A laser scanner of 190 g, 76 mm in diameter, has to hang in an 80 mm hole of a robot's deck plate so that its base lies 14 mm below the plate's underside. Taking the hole's centre on that underside as datum, with x forward, the plate has M4 threads at (±15, ±54); the scanner has four M3 threads in its base on a 44 mm square, and its cable leaves rearward 8 mm above the base. The robot works indoors, brakes at 0.9 m/s² and crosses 10 mm sills, and 600 are built a year.

The load is about 2 N, so position and access settle the shape. I bend one strip of 2 mm aluminium, 68 mm wide, into a hat: a floor that the scanner stands on, two short walls, and two ears that screw up against the plate. No tool is needed beyond the laser and the press brake.

The walls' inner faces stand 42 mm from the centre, 4 mm clear of the scanner. The hat is open fore and aft, so the cable leaves straight to the rear. The ears run out to 66 mm, which keeps the M4 heads about 4 mm from the bends. Holes of 4.5 mm in the ears and 3.4 mm in the floor leave a little play for lining up. The scanner is screwed on from below first, then the two go up together.

The model, in build123d:

```python
"""Lidar cradle. The origin is the middle of the scanner's base, 14 below the hole's centre on the plate's underside; x is forward, z is up."""

import math
from build123d import *

PLATE_Z = 254
LIDAR_Z = 240
LIDAR_HOLES = 44
LIDAR_EARS = [(x, y) for x in (-15, 15) for y in (-54, 54)]


def tan(degrees):
    return math.tan(math.radians(degrees))


def blended(points, closed=True):
    """A wire through corners (u, v) or (u, v, radius), in the XY plane."""
    spots, count, runs = [Vector(*p[:2]) for p in points], len(points), []
    for k, at in enumerate(spots):
        if len(points[k]) > 2 and points[k][2]:
            a, b, r = (spots[k - 1] - at).normalized(), (spots[(k + 1) % count] - at).normalized(), points[k][2]
            half = math.radians(a.get_angle(b)) / 2
            runs.append([at + a * (r / math.tan(half)), at + (a + b).normalized() * (r / math.sin(half) - r), at + b * (r / math.tan(half))])
        else:
            runs.append([at])
    edges = []
    for k, run in enumerate(runs):
        edges += [Edge.make_three_point_arc(*run)] if len(run) > 1 else []
        ahead = runs[(k + 1) % count][0]
        edges += [Edge.make_line(run[-1], ahead)] if (closed or k < count - 1) and (ahead - run[-1]).length > 1e-6 else []
    return Wire(edges)


def prism(points, plane, amount, both=False):
    """A blended polygon on a plane, drawn out along the plane's normal."""
    start = plane.offset(-amount) if both else plane
    return Solid.extrude(start * Face(blended(points)), plane.z_dir * amount * (2 if both else 1))


def fold(path, t, r):
    """The section of sheet of thickness t that lies to the left of a path, with inside radius r in its bends."""
    ways = [(Vector(*b) - Vector(*a)).normalized() for a, b in zip(path, path[1:])]
    face, back = [], []
    for k, at in enumerate(path):
        a, b = ways[max(k - 1, 0)], ways[min(k, len(ways) - 1)]
        shift, turn = Vector(-a.Y - b.Y, a.X + b.X) * (t / (1 + a.dot(b))), a.cross(b).Z
        radii = (0, 0) if abs(turn) < 1e-9 else (r + t, r) if turn > 0 else (r, r + t)
        face.append((*at, radii[0]))
        back.append((at[0] + shift.X, at[1] + shift.Y, radii[1]))
    return face + back[::-1]


def bent(sheet, half_width):
    """A folded strip: sheet is (plane of its section, path, thickness, inside radius)."""
    plane, path, t, r = sheet
    return prism(fold(path, t, r), plane, half_width, both=True)


def pin(at, way, d, length, draft=0.0):
    """A round pin from a point along a direction; a draft widens it as it goes."""
    plane = Plane(Vector(*at), z_dir=way)
    return Solid.make_cone(d / 2, d / 2 + length * tan(draft), length, plane) if draft else Solid.make_cylinder(d / 2, length, plane)


def drill(spots, d, depth=400.0, plane=Plane.XY):
    """Holes through the piece being built, square to a plane, or to a depth on both sides of it."""
    add([pin(plane.from_local_coords((u, v, -depth)), plane.z_dir, d, 2 * depth) for u, v in spots], mode=Mode.SUBTRACT)


def grid(xs, ys):
    return [(x, y) for x in xs for y in ys]


LIDAR_DROP = PLATE_Z - LIDAR_Z
CRADLE_SHEET = (Plane.YZ, [(-66, LIDAR_DROP - 2), (-44, LIDAR_DROP - 2), (-44, -2), (44, -2), (44, LIDAR_DROP - 2), (66, LIDAR_DROP - 2)], 2, 2)
LIDAR_SCREWS = grid((-LIDAR_HOLES / 2, LIDAR_HOLES / 2), (-LIDAR_HOLES / 2, LIDAR_HOLES / 2))

with BuildPart() as cradle:
    add(bent(CRADLE_SHEET, 34))
    drill(LIDAR_EARS, 4.5)
    drill(LIDAR_SCREWS, 3.4)

result = cradle.part
```
